When an 11.8 kg mower meets a wall at 0.38 m/s, this bumper must pass the blow to a switching strip and spring back, in sun and rain from 0 to 45 °C. From the rear wheel axis (x), centre line (y) and lawn (z), it hangs on a plate at z 82 to 85, whose edge runs from x 477.5 at the nose to y ±184.5 at the flanks, with 3.4 mm pegs at (135, ±179), (240, ±176), (330, ±171), (415, ±135) and (461, ±62), under a shell whose foot lies at z 88. Between y ±60 the shell is cut away, and the charging socket's floor lies at z 88 instead, out to x 464. The strip fills z 69 to 82 under the plate and reaches x 482; a rib backs it at x 472 at the nose, and behind that a wall stands at x 465 and y ±179, leaning in by 1° from z 83 down, and fixed plates close both ends up to x 121.3. The yearly need is 20,000.

The bumper has to give way easily and last outdoors, which suits EPDM rubber with a 3 mm wall.

It is a C-section 22 mm high with a rounded face. The channel inside is 16 mm high, just the strip's 13 plus the plate's 3, so the strip can't slip out of line. At the nose the inner face stands 1 mm ahead of the strip. The mower's 0.85 J, taken up over about 3 mm, averages 280 N.

No screws are needed. The upper lip, 3 mm thick, fills the space between plate and shell, and its 3.6 mm holes sit on the pegs, so the shell's foot, and in the middle of the nose the charging socket's floor, keeps it there. The lower lip reaches in to about 0.7 mm from the wall and keeps grass out.

The rubber is pressed between two plates that part at mid-height, and the core that forms the channel draws out to the rear, where the section is open.

The model, in CadQuery:

```python
"""Bumper. A C-section that wraps the skirt's plate; the shell's foot keeps its lip on the pegs."""

import math
import cadquery as cq

SHELL_FOOT = 88
BUMPER_PLAN = [(486, 0, 0), (486, 36, 260), (463, 125, 100), (387, 185, 130), (118, 193, 0)]
SKIRT_PLAN = [(465, 0, 0), (465, 32, 230), (444, 108, 90), (378, 170, 110), (118, 179, 0)]
BUMPER_LOW, BUMPER_WALL, BUMPER_END = 66, 3.0, 2.8  # the last is the plate that shuts each end
BUMPER_PEGS = [(135, 179), (240, 176), (330, 171), (415, 135), (461, 62)]
SKIRT_TOP = SHELL_FOOT - BUMPER_WALL


def pairs(places):
    """Each place and its twin on the right side."""
    return [(x, side * y) for x, y in places for side in (1, -1)]


def whole(half):
    """A closed plan from its left half; points on the centre line drop out."""
    left = [c for c in half if c[1]]
    return left + [(x, -y, r) for x, y, r in reversed(left)]


def prism(corners, start, end, grow=0.0):
    """A prism on the convex plan round corners (x, y, radius), moved outward by grow."""
    spots = [cq.Vector(x, y, 0) for x, y, _ in corners]
    bends = []
    for k, spot in enumerate(spots):
        come = (spot - spots[k - 1]).normalized()
        go = (spots[(k + 1) % len(spots)] - spot).normalized()
        turn = math.atan2(come.cross(go).z, come.dot(go))
        right = cq.Vector((come + go).y, -(come + go).x, 0).normalized()
        spot = spot + right * (grow / math.cos(turn / 2))
        if corners[k][2]:
            radius = corners[k][2] + grow
            leg = radius * math.tan(turn / 2)
            bends.append((spot - come * leg, spot - right * (radius / math.cos(turn / 2) - radius), spot + go * leg))
        else:
            bends.append((spot,))
    plan = cq.Workplane("XY", origin=(0, 0, start)).moveTo(bends[-1][-1].x, bends[-1][-1].y)
    for bend in bends:
        plan = plan.lineTo(bend[0].x, bend[0].y)
        if len(bend) == 3:
            plan = plan.threePointArc((bend[1].x, bend[1].y), (bend[2].x, bend[2].y))
    return plan.close().extrude(end - start)


def inside_out(plan):
    """A left half that is open at its last point, closed far behind it."""
    return whole([*plan[:-1], (plan[-1][0] - 40, plan[-1][1] + 40 * (plan[-1][1] - plan[-2][1]) / (plan[-2][0] - plan[-1][0]), 0)])


def bumper_form(sink=0.0):
    """All that lies inside the bumper's half-round face, sunk by sink."""
    radius, middle = (SHELL_FOOT - BUMPER_LOW) / 2, (SHELL_FOOT + BUMPER_LOW) / 2
    plan = inside_out(BUMPER_PLAN)
    return (
        prism(plan, middle - radius + sink, middle + radius - sink, -sink)
        .faces("|Z")
        .edges()
        .filter(lambda e: e.Center().x > plan[2][0] + 1)
        .fillet(radius - 1 - sink)
    )


peg_holes = (
    cq.Workplane("XY", origin=(0, 0, SKIRT_TOP - 1))
    .pushPoints(pairs(BUMPER_PEGS))
    .circle(3.6 / 2)
    .extrude(SHELL_FOOT + 1 - (SKIRT_TOP - 1))
)
kept = cq.Workplane("XY", origin=(BUMPER_PLAN[-1][0] + BUMPER_END + 0.6, 0, 0)).box(
    400, 500, 200, centered=(False, True, False)
)

result = (
    bumper_form()
    .cut(bumper_form(BUMPER_WALL))
    .cut(prism(inside_out(SKIRT_PLAN), 40, 80, 0.4))
    .cut(prism(inside_out(SKIRT_PLAN), 80, 100, -4.5))
    .cut(peg_holes)
    .intersect(kept)
)
```
